A bench tool's arm stands on a round steel post in a socket. This hand knob pinches the post so that the arm doesn't swing by itself.

Measured from the post's axis:
- The post's surface is at 5.9 mm.
- A tapped M4 hole points straight at the post and runs out to the socket's rear face at 12.5 mm.

Requirements:
- Press the post with at least 500 N when tightened with thumb and finger only.
- Reach the post before the knob meets the socket's face.
- Let go of the post when slackened, so that the arm can be lifted out.
- Indoor use, dry, with greasy fingers at times.
- 20,000 a year, one in each product.

To press with 500 N, an M4 thread needs about 0.2 x 4 mm x 500 N = 0.4 Nm. On a grip 15.5 mm across, that is 26 N at thumb and finger, which is comfortable. Twelve ribs round a 13.5 mm hub keep greasy fingers from slipping.

I mould the knob in ABS over a standard M4 x 14 hexagon bolt. The hexagon carries the torque into the plastic, with 2.5 mm of hub outside its corners and 2.2 mm over its head. Under the head lie 3.5 mm of plastic, so 10.5 mm of thread stands out. The post is only 6.6 mm behind the socket's face, which leaves 3.9 mm of air under the tightened knob.

Hub and ribs taper by 1.5 degrees towards the top, so the knob leaves a plain two-part mould. The hub's top edge is rounded by 1 mm for the fingers.

The part in OpenSCAD (millimetres):

```openscad
// Lock knob. The origin is on the bolt's axis at the knob's underside, 16.4 mm from the post's axis when tightened; z points away from the post.

$fn = 96;
eps = 0.01;

LOCK_D = 15.5;
LOCK_H = 8.5;
LOCK_GRIP = 3.5;
LOCK_HUB = LOCK_D - 2;

// A round boss that narrows upwards from the base plane.
module rod(d, length, taper) {
    cylinder(r1 = d / 2, r2 = d / 2 - length * sin(taper), h = length);
}

BOLT_HEADS = [[4, 7, 2.8], [5, 8, 3.5], [6, 10, 4], [8, 13, 5.3]];  // ISO 4017: thread, across flats, height

// The room for the bolt that a piece is moulded over.
module bolt_room(d, grip) {
    head = BOLT_HEADS[search(d, BOLT_HEADS)[0]];
    flats = head[1];
    height = head[2];

    translate([0, 0, -eps])
        cylinder(d = d, h = grip + 2 * eps);
    translate([0, 0, grip])
        cylinder(d = flats / cos(30), h = height, $fn = 6);
}

// A rod with its top edge rounded.
module hub(d, length, taper, fillet) {
    slope = sin(taper);
    lean = atan(slope);
    x = d / 2 - slope * (length - fillet) - fillet / cos(lean);
    z = length - fillet;
    steps = 24;

    rotate_extrude()
        polygon(concat(
            [[0, 0], [d / 2, 0]],
            [for (i = [0:steps])
                let (a = lean + (90 - lean) * i / steps)
                [x + fillet * cos(a), z + fillet * sin(a)]],
            [[0, length]]
        ));
}

module ribs() {
    for (i = [0:11])
        rotate([0, 0, i * 30])
            translate([LOCK_D / 2 - 1.2, 0, 0])
                rod(2.4, LOCK_H - 1.2, taper = 1.5);
}

difference() {
    union() {
        hub(LOCK_HUB, LOCK_H, taper = 1.5, fillet = 1);
        ribs();
    }
    bolt_room(4, LOCK_GRIP);
}
```
